Front panel of a plug-in switch module; it closes the front electrically and gives access to the ports.

Datum: module centre line, the board's backplane edge, board top; y toward the front, z up, so +x lies to the left seen from the front. Millimetres.
- Ports through the panel (centre x, width, z range): transceiver cage -128.3, 57.25, 0.4 to 9.85; RJ45 -75, 30.5, 0 to 13.3; USB -5, 15, 0 to 21.
- Below the cage, 5.5 wide tongues at ±7.1 and ±21.4 from its centre dip 0.65.
- SD card, 24 x 2.1, at x -37.4, z 3, pulled out by finger.
- 2 mm light pipes: z 2.2 at x 168.7, 128, 114 to 79 in steps of 5, -94.8, -163; z -2.7 at x -79.8, -105.6, -111.5, -119.8, -125.7, -133.8, -148. Reset pin: 143.5, 4.
- Captive screws: ±187.3, 14.7, in 6.4 holes. Support tabs: M3 at ±174.4, z 4.7 and 25.4, heads flush.
- Levers pass below z -3.8, outboard of x ±152.
- The carrier's floor, z -7.4 to -6.2, meets the bottom flange: its front edge lies at y 241.5 out to x ±126, then gussets bring it forward on a slant to y 255 at x ±152. Outboard of that, its lugs under the levers reach the front.
- Height: z -7.4 to 32 within x ±181, up to z 35 outboard of that; a seat on top for a contact strip 359 x 9.4.
- 20,000 a year.

The panel must conduct and stay straight over 384.5 mm, so it is 1.2 mm zinc-coated steel with a flange folded back along top and bottom. The top flange seats the contact strip. The bottom flange stops at x = ±151.5, where the levers need their passage.

It is made in a progressive die. The inside bend radius is 1.2 mm, one thickness.

Port windows are 0.4 mm larger than the ports all round. The cage's window has a notch under each tongue, reaching 0.9 mm below the cage, so the tongue can dip its 0.65 mm.

To give the fingers more of the card's end to grip, the SD slot, 25 x 3 mm, lies in a recess 1.8 mm deep with 45 degree walls, 30 x 6.5 mm at its floor. The slot is pierced after the recess is drawn: its edge lies 1.75 mm from the recess wall, and the draw would pull it out of shape.

The ears reach past the flanges to carry the captive screws. Four holes are countersunk for 5 mm screw heads.

CAD program (CadQuery, mm):

```python
"""Faceplate."""

import cadquery as cq
from math import cos, radians, sin, tan

BOARD_W = 362
BOARD_T = 2.4
SHEET, BEND_R, RELIEF = 1.2, 1.2, 1.5
STANDOFF_L = 5
PAN_Z = -BOARD_T - STANDOFF_L + SHEET  # top of the carrier's floor and of the faceplate's lower flange
UNDER_Z, TOP_Z = PAN_Z - SHEET, 32
FACE_Y, FLANGE_Y = 258.5, 242
FRONT_Y = FACE_Y + SHEET
FACE_W, EAR_Z, EAR_H = 384.5, -3.8, 38
LIP_W, LIP_L, LIP_ANGLE = 313, 3.5, 25
CAPTIVE_X = 187.3
CAPTIVE_Z = 14.7
CAPTIVE_HOLE = 6.4
SEAM = 0.5
LUG_X = 152
GUSSET_X = 126
GUSSET_Y = 255
WING_TOP = 29.5
TAB_SCREW_X = 174.4
TABS = [(-1, 9.5, 4.7), (21.5, WING_TOP, 25.4)]  # lower edge, upper edge, screw
SINK_HEAD, SINK_HOLE = 5, 3.3  # countersinks for the support tabs' screws
CAGE_X = -128.3
CAGE_Z = 0.4
CAGE_T = 0.25
BAY_W = 14
BAY_H = 8.95
BAYS = 4
BAY_PITCH = BAY_W + CAGE_T
CAGE_W = BAYS * BAY_PITCH + CAGE_T
CAGE_H = CAGE_Z + BAY_H + 2 * CAGE_T
BAY_XS = [(i - (BAYS - 1) / 2) * BAY_PITCH for i in range(BAYS)]
TONGUE_W = 5.5
TONGUE_ROOM = 0.9  # notches under the cage let the tongues bend down
RJ_X = -75
RJ_W = 30.5
RJ_H = 13.3
USB_X = -5
USB_W = 15
USB_H = 21
PORT_GAP = 0.4
SD_X = -37.4
SD_Z, SD_SLOT, SD_RECESS, SD_RECESS_D = 3, (25, 3), (30, 6.5), 1.8
RESET = (143.5, 4)
LAMP_D = 2
LAMPS = [(x, 2.2) for x in (168.7, 128, *range(114, 78, -5), -94.8, -163)] + [(x, -2.7) for x in (-79.8, -105.6, -111.5, -119.8, -125.7, -133.8, -148)]
WINDOWS = [(CAGE_X, CAGE_W, CAGE_Z, CAGE_H), (RJ_X, RJ_W, 0, RJ_H), (USB_X, USB_W, 0, USB_H)]
FLANGE_CORNER = [(GUSSET_X - SEAM, FLANGE_Y), (LUG_X - SEAM, FLANGE_Y), (LUG_X - SEAM, GUSSET_Y + SEAM)]
LIP_SETBACK = (BEND_R + SHEET / 2) * tan(radians(LIP_ANGLE / 2))
LIP_BEND_Y = FLANGE_Y + LIP_L + LIP_SETBACK  # where the top flange starts to bend down
CUT_D = SHEET + SD_RECESS_D


def front(y):
    """Workplane across the card with x and z as its axes; it extrudes toward the backplane."""
    return cq.Workplane("XZ", origin=(0, y, 0))


def block(x, y, z):
    """Box between two limits along each axis."""
    return cq.Workplane("XY", origin=(x[0], y[0], z[0])).box(x[1] - x[0], y[1] - y[0], z[1] - z[0], centered=False)


def on_bend(radius, angle):
    """Point on the bend of the lip, in y and z."""
    a = radians(angle)
    return (LIP_BEND_Y - radius * sin(a), TOP_Z - SHEET - BEND_R + radius * cos(a))


def port_windows():
    windows = front(FRONT_Y).pushPoints([*LAMPS, RESET]).circle(LAMP_D / 2).extrude(CUT_D)
    for x, w, low, high in WINDOWS:
        windows = windows.union(
            front(FRONT_Y)
            .center(x, (low + high) / 2)
            .rect(w + 2 * PORT_GAP, high - low + 2 * PORT_GAP)
            .extrude(CUT_D)
            .edges("|Y")
            .fillet(0.6)
        )
    for x in BAY_XS:
        windows = windows.union(
            front(FRONT_Y)
            .center(CAGE_X + x, CAGE_Z)
            .rect(TONGUE_W + 2 * PORT_GAP, 2 * TONGUE_ROOM)
            .extrude(CUT_D)
            .edges("|Y")
            .fillet(0.3)
        )
    return windows


# half toward +x: channel with the bent lip along its top flange
plate = block((0, BOARD_W / 2), (FLANGE_Y, FRONT_Y), (UNDER_Z, TOP_Z)).edges("|X and >Y").fillet(BEND_R + SHEET)
inside = block((0, BOARD_W / 2), (FLANGE_Y, FACE_Y), (PAN_Z, TOP_Z - SHEET)).edges("|X and >Y").fillet(BEND_R)
lip = (
    cq.Workplane("YZ")
    .moveTo(LIP_BEND_Y, TOP_Z)
    .threePointArc(on_bend(BEND_R + SHEET, LIP_ANGLE / 2), on_bend(BEND_R + SHEET, LIP_ANGLE))
    .polarLine(LIP_L - LIP_SETBACK, 180 + LIP_ANGLE)
    .polarLine(SHEET, 270 + LIP_ANGLE)
    .lineTo(*on_bend(BEND_R, LIP_ANGLE))
    .threePointArc(on_bend(BEND_R, LIP_ANGLE / 2), on_bend(BEND_R, 0))
    .close()
    .extrude(LIP_W / 2)
)
plate = (
    plate.cut(inside)
    .cut(block((0, LIP_W / 2), (FLANGE_Y, LIP_BEND_Y), (TOP_Z - SHEET, TOP_Z)))
    .union(lip)
    .cut(block((LIP_W / 2, LIP_W / 2 + RELIEF), (FLANGE_Y - LIP_L - RELIEF, FLANGE_Y + LIP_L + RELIEF), (TOP_Z - SHEET, TOP_Z + SHEET)))
    .cut(block((LUG_X - SEAM, FACE_W / 2), (FLANGE_Y, FRONT_Y), (UNDER_Z, EAR_Z)))
    .cut(cq.Workplane("XY", origin=(0, 0, UNDER_Z)).polyline(FLANGE_CORNER).close().extrude(SHEET))
)

ear = (
    front(FRONT_Y)
    .polyline([
        (BOARD_W / 2, EAR_Z),
        (FACE_W / 2, EAR_Z),
        (FACE_W / 2, EAR_Z + EAR_H),
        (BOARD_W / 2 + SHEET, EAR_Z + EAR_H),
        (BOARD_W / 2 + SHEET, TOP_Z - 3),
        (BOARD_W / 2, TOP_Z - 3),
    ])
    .close()
    .extrude(SHEET)
    .edges("|Y and >X")
    .fillet(1.5)
    .cut(front(FRONT_Y).center(CAPTIVE_X, CAPTIVE_Z).circle(CAPTIVE_HOLE / 2).extrude(SHEET))
)
plate = (
    plate.union(ear)
    .copyWorkplane(cq.Workplane("ZX", origin=(0, FRONT_Y, 0)))
    .pushPoints([(z, TAB_SCREW_X) for _, _, z in TABS])
    .cskHole(SINK_HOLE, SINK_HEAD, 90)
)
plate = plate.mirror("YZ", union=True)

# finger recess round the SD slot
recess_floor = cq.Sketch().rect(*SD_RECESS).vertices().fillet(1)
recess_rim = cq.Sketch().rect(*[s + 2 * SD_RECESS_D for s in SD_RECESS]).vertices().fillet(1 + SD_RECESS_D)
recess = (
    front(0)
    .placeSketch(recess_rim, recess_floor.moved(cq.Location((0, 0, SD_RECESS_D))))
    .loft(ruled=True)
)
plate = plate.union(recess.translate((SD_X, FACE_Y, SD_Z))).cut(recess.translate((SD_X, FRONT_Y, SD_Z)))

sd_slot = front(FRONT_Y).center(SD_X, SD_Z).rect(*SD_SLOT).extrude(CUT_D).edges("|Y").fillet(0.6)
plate = plate.cut(port_windows()).cut(sd_slot)

result = plate
```
